- Closes one cheek of a robot's wrist over a dry toothed belt, and takes the knocks when the wrist hits something.
- Datum: the tilt axis in the cheek's flat face; x runs rearward.
- The cheek's outline: 148 radius round the axis, narrowing to a blunt tail that ends near x = 360.
- Pulleys of 39 radius at x = 0 and x = 288, and an idler of 31 radius at x = 180, up to 23 to one side. All end 30 mm above the face.
- M8 threads, mirrored about x: (−121, 50), (−50, 121), (50, 121), (150, 109), (250, 89) and (334, 58). The first three pairs are in the flange of the tilt axis's reducer, which lies flush with the cheek's face, and the others in the cheek.
- Stay within 55 mm above the face. The wrist enters furnace openings, so edges must not catch.
- IP65. 1,500 a year.

Knocks rule out thin sheet, and the domed shape suits a casting. Sand-cast A356 needs only a pattern at this volume. The joint face is then milled flat for sealant.

The dome is 45 mm high and falls away toward its edge in growing steps, so it slides off an obstacle. The room inside follows it, 35 mm deep, which leaves 10 mm of metal on top and 5 mm free over the front pulley.

At the tail this fails: 30 mm up, the sloping room ends near x = 311, and the pulley there reaches x = 327. So a round boss, 54 mm in radius at its foot, stands over x = 288, with a pocket of 43 to 44 mm inside it that clears the pulley's end by 4 mm. It ends at 42 mm, lower than the dome.

The twelve screws sit in pockets of 16 mm, with 12 mm of metal under the six front heads and 8 mm under the six rear ones. The six rear pockets break out through the sloping flank, so those heads show at the side, though they stay inside the cover's outline. Socket heads on seats at 12 mm would stand up to 6 mm out of the flank there and could catch on a furnace opening, which the brief forbids. So the rear six are M8 × 20 button-head screws (ISO 7380), with heads 4.4 mm high, on seats 8 mm above the face. That keeps the heads about 1 mm below the flank, where seats at 10 mm would leave under 0.3 mm, and the screws reach 12 mm into the cheek. After drilling, these pockets' edges are rounded to 1 mm by hand, and the thin lip on their outer side with them; the program leaves out this handwork. The rim is about 25 mm wide and carries all of them.

The part in build123d (millimetres):

```python
"""Far cover."""

import functools
import math
from collections import namedtuple
from build123d import *

Thread = namedtuple("Thread", "pitch head_d head_h socket clear")
METRIC = {3: Thread(0.5, 5.5, 3, 2.5, 3.4), 4: Thread(0.7, 7, 4, 3, 4.5), 5: Thread(0.8, 8.5, 5, 4, 5.5), 6: Thread(1, 10, 6, 5, 6.6),
          8: Thread(1.25, 13, 8, 6, 9), 10: Thread(1.5, 16, 10, 8, 11), 12: Thread(1.75, 18, 12, 10, 13.5),
          16: Thread(2, 24, 16, 14, 17.5), 20: Thread(2.5, 30, 20, 17, 22), 24: Thread(3, 36, 24, 19, 26)}
TAP_DRILL = {3: 2.5, 4: 3.3, 5: 4.2, 6: 5, 8: 6.8, 10: 8.5, 12: 10.2, 16: 14, 20: 17.5, 24: 21}
DRAFT = math.tan(math.radians(1.5))
STOCK = 3  # machining allowance on castings
UP = (Align.CENTER, Align.CENTER, Align.MIN)
Holes = namedtuple("Holes", "on points d depth kind seat pitch", defaults=("plain", None, None))


def pitch_of(holes):
    return holes.pitch or METRIC[holes.d].pitch


def tap_drill(holes):
    return holes.d - holes.pitch if holes.pitch else TAP_DRILL[holes.d]


def polar(r, angle):
    return r * math.cos(math.radians(angle)), r * math.sin(math.radians(angle))


def both_sides(points):
    return [*points, *((x, -y) for x, y in reversed(points))]


def top(z, x=0, y=0):
    return Plane((x, y, z), (1, 0, 0), (0, 0, 1))


def under(z, x=0, y=0):
    return Plane((x, y, z), (1, 0, 0), (0, 0, -1))


A5_CROSS = 288
Paddle = namedtuple("Paddle", "r end_x end_z end_r rim screws")
NEAR_CHEEK = Paddle(120, 250, 24, 70, 34, both_sides([(-94, 35), (-45, 88), (43, 92), (128, 85), (215, 76), (293, 44)]))
FAR_FRONT, FAR_REAR = both_sides([polar(131, a) for a in (157.5, 112.5, 67.5)]), both_sides([(150, 109), (250, 89), (334, 58)])  # the front ones go into the flange of the tilt axis's reducer
FAR_CHEEK = Paddle(148, 292, 20, 70, 25, FAR_FRONT + FAR_REAR)
COVER_DOME = [(-STOCK, -0.8), (10, 2.8), (20, 11), (30, 26), (39, 44), (45, 64)]  # height, inset
COVER_ROOM, COVER_SEAT, COVER_PLUGS = [(22, 42), (31, 52), (35, 62)], 12, [(0, 80), (0, -80)]
REAR_SEAT = 8  # of the six rear screws, M8 x 20 ISO 7380, whose heads lie below the flank


def shape(points):
    """A closed outline through (x, y), (x, y, corner radius) or (x, y, -chamfer)."""
    with BuildSketch() as sketch:
        turn = sum(a[0] * b[1] - a[1] * b[0] for a, b in zip(points, [*points[1:], points[0]]))
        Polygon(*(p[:2] for p in (points if turn > 0 else points[::-1])), align=None)
        for x, y, r in (p for p in points if len(p) > 2):
            (fillet if r > 0 else chamfer)(sketch.vertices().sort_by_distance((x, y, 0))[0], abs(r))
    return sketch.sketch


def paddle(cheek, inset=0):
    """A wrist cheek's outline: round about the tilt axis, with a blunt tail."""
    r, small = cheek.r - inset, cheek.end_r - inset
    reach = math.hypot(cheek.end_x, cheek.end_z)
    touch = math.degrees(math.atan2(cheek.end_z, cheek.end_x) + math.acos((r - small) / reach))
    tail = lambda angle: Vector(cheek.end_x, cheek.end_z) + Vector(polar(small, angle))
    with BuildSketch() as sketch:
        with BuildLine():
            ThreePointArc(polar(r, touch), (-r, 0), polar(r, -touch))
            Line(polar(r, touch), tail(touch))
            ThreePointArc(tail(touch), tail(touch / 2), tail(0))
            Line(tail(0), (tail(0).X, -tail(0).Y))
            ThreePointArc(*((tail(a).X, -tail(a).Y) for a in (0, touch / 2, touch)))
            Line((tail(touch).X, -tail(touch).Y), polar(r, -touch))
        make_face()
    return sketch.sketch


def lay(sketch, on):
    return sketch.moved(on.location)


def spin(profile, on=Plane.XY, mode=Mode.ADD, start=0, arc=360):
    """Revolves a profile of (radius, height) about a face's normal."""
    across = on.x_dir.rotate(Axis((0, 0, 0), on.z_dir), start)
    revolve(lay(shape(profile), Plane(on.origin, across, across.cross(on.z_dir))), Axis(on.origin, on.z_dir), arc, mode=mode)


def prism(sketch, on, high, mode=Mode.ADD):
    extrude(lay(sketch, on), high, on.z_dir, mode=mode)


def boss(on, r, high, points=((0, 0),), mode=Mode.ADD):
    with Locations(on), Locations(*points):
        Cone(r + high * DRAFT, r, high, align=UP, mode=mode)


def hole(holes):
    """One hole of a set, below z = 0."""
    r, end = holes.d / 2, holes.depth + (holes.kind in ("plain", "tap through"))
    mouth = [(holes.seat[0] / 2, 1), (holes.seat[0] / 2, -holes.seat[1]), (r, -holes.seat[1])] if holes.seat else [(r, 1)]
    under_tap = holes.depth + 2.5 * pitch_of(holes) if holes.kind == "tap" else 0
    floor = [(tap_drill(holes) / 2, -end), (tap_drill(holes) / 2, -under_tap), (0, -under_tap)] if under_tap else [(0, -end)]
    with BuildPart() as part:
        spin([(0, 1), *mouth, (r, -end), *floor])
    return part.part


def spots(on, points, lift=0):
    return [on.location * Pos(x, y, lift) for x, y in points]


def drill(*sets):
    add([at * cutter for holes, cutter in zip(sets, map(hole, sets)) for at in spots(holes.on, holes.points)], mode=Mode.SUBTRACT)


@functools.cache
def cover_casting(cheek_name):
    cheek = {"near": NEAR_CHEEK, "far": FAR_CHEEK}[cheek_name]
    with BuildPart() as part:
        loft([lay(paddle(cheek, inset), top(z)) for z, inset in COVER_DOME])
        if cheek is FAR_CHEEK:
            spin([(0, 8), (54, 8), (52, 42, 12), (0, 42)], top(0, A5_CROSS))
            spin([(0, -STOCK - 1), (44, -STOCK - 1), (43, 34, 3), (0, 34)], top(0, A5_CROSS), Mode.SUBTRACT)
        loft([lay(paddle(cheek, inset), top(z)) for z, inset in [(-STOCK - 1, cheek.rim - 1), *COVER_ROOM]], mode=Mode.SUBTRACT)
        if cheek is NEAR_CHEEK:
            boss(top(8), 15, 22, COVER_PLUGS)
    return part.part


def cover_holes(points, seat_at):
    return Holes(top(COVER_DOME[-1][0]), points, METRIC[8].clear, COVER_DOME[-1][0], "plain", (16, COVER_DOME[-1][0] - seat_at))


with BuildPart() as part:
    add(cover_casting("far"))
    prism(paddle(FAR_CHEEK, -6), under(0), STOCK + 1, Mode.SUBTRACT)
    drill(cover_holes(FAR_FRONT, COVER_SEAT), cover_holes(FAR_REAR, REAR_SEAT))  # the rear pockets' edges are then rounded to 1 by hand, which isn't drawn

result = part.part
```
